This door is half the floor of a bait hopper over a 230 x 120 mm opening: it holds 1 kg of wet bait and falls open by its own weight when a latch lets go, and 300 are needed a year. Taking the hinge axis and the middle of its length as datum, it hangs on a 3 mm rod between end faces 241 mm apart, a matching door meets it 60 mm away, and the boat's roof lies 11.5 mm above. Under the roof, stops for the shut door lie 9.5 mm above the axis; they reach 7 mm in from both end faces, and run from 36 mm off the axis to the middle line. At one end only, an 8 mm wide bolt supports it from below, 7.5 mm above the axis and 46 mm from it, with its nose 112.5 mm from the middle; hanging open at 90 degrees, the door rests on pegs 7.5 mm inboard of the axis and 9 to 15 mm below it, which reach 9 mm in from the end faces.

Wet bait and a thin, flat shape suit 1.5 mm aluminium 5052, cut by laser and folded; this alloy bends without cracking and resists fresh water.

The plate's top lies 9 mm above the hinge, which puts its underside on the bolt and leaves 2.5 mm to the roof and 0.5 mm to the stops. It ends 59.2 mm from the axis, 0.8 mm short of the middle line. It is 234 mm long, so the bolt holds 4.5 mm of it.

The bolt holds one end only, so the far corner sags as the plate twists. With 9.8 N at 30 mm, 294 x 234 / (2 x 26,000 x 82) = 0.016 rad, or about 1 mm at the edge, which the bait does not notice. A 10 mm lip stiffens the free edge along its length.

Two folded eyes with 3.25 mm holes run on the rod. They measure 240 mm over their outer faces, which leaves 0.5 mm at each end.

The model, in FreeCAD:

```python
"""Flap. The starboard flap about its hinge: a folded plate with a lip and two eyes."""

import math
import FreeCAD as App
import Part
from FreeCAD import Vector

SIDES = (-1, 1)  # the flap's two ends, along x

FLAP_T, FLAP_HALF, FLAP_Y, FLAP_TOP, FLAP_LIP = 1.5, 120, (-59.2, 5), 9, 10
FLAP_TAB, FLAP_TAB_R, FLAP_HOLE = (-7, -5), 3, 3.25


def bend(centre, r, side):
    """A quarter arc about centre, from its top round to the given side."""
    up = Vector(0, 0, 1)
    return Part.Arc(centre + up * r, centre + (up + side) * (r * math.sqrt(0.5)), centre + side * r).toShape()


t, end = FLAP_T, FLAP_HALF - 2 * FLAP_T

centre, side = Vector(-end, FLAP_Y[0] + 2 * t, FLAP_TOP - 2 * t), Vector(0, -1, 0)
profile = Part.Wire([
    bend(centre, 2 * t, side),
    Part.makePolygon([
        Vector(-end, FLAP_Y[0], FLAP_TOP - 2 * t),
        Vector(-end, FLAP_Y[0], FLAP_TOP - FLAP_LIP),
        Vector(-end, FLAP_Y[0] + t, FLAP_TOP - FLAP_LIP),
        Vector(-end, FLAP_Y[0] + t, FLAP_TOP - 2 * t),
    ]),
    bend(centre, t, side),
    Part.makePolygon([
        Vector(-end, FLAP_Y[0] + 2 * t, FLAP_TOP - t),
        Vector(-end, FLAP_Y[1], FLAP_TOP - t),
        Vector(-end, FLAP_Y[1], FLAP_TOP),
        Vector(-end, FLAP_Y[0] + 2 * t, FLAP_TOP),
    ]),
])
flap = Part.Face(profile).extrude(Vector(2 * end, 0, 0))

tabs = []
for s in SIDES:
    centre, side = Vector(s * end, FLAP_Y[1], FLAP_TOP - 2 * t), Vector(s, 0, 0)
    profile = Part.Wire([
        bend(centre, 2 * t, side),
        Part.makePolygon([
            Vector(s * FLAP_HALF, FLAP_Y[1], FLAP_TOP - 2 * t),
            Vector(s * FLAP_HALF, FLAP_Y[1], FLAP_TAB[1]),
            Vector(s * (FLAP_HALF - t), FLAP_Y[1], FLAP_TAB[1]),
            Vector(s * (FLAP_HALF - t), FLAP_Y[1], FLAP_TOP - 2 * t),
        ]),
        bend(centre, t, side),
        Part.makePolygon([
            Vector(s * end, FLAP_Y[1], FLAP_TOP - t),
            Vector(s * end, FLAP_Y[1], FLAP_TOP),
        ]),
    ])
    tabs.append(Part.Face(profile).extrude(Vector(0, FLAP_TAB[0] - FLAP_Y[1], 0)))
flap = flap.multiFuse(tabs).removeSplitter()

# the short edges at the foot of the tabs
corners = [e for e in flap.Edges
           if abs(e.CenterOfMass.z - FLAP_TAB[1]) < 1e-3 and abs(e.Length - t) < 1e-3]
flap = flap.makeFillet(FLAP_TAB_R, corners)
flap = flap.cut(Part.makeCylinder(FLAP_HOLE / 2, 2 * FLAP_HALF, Vector(-FLAP_HALF, 0, 0), Vector(1, 0, 0)))

result = flap
Part.show(result)
```
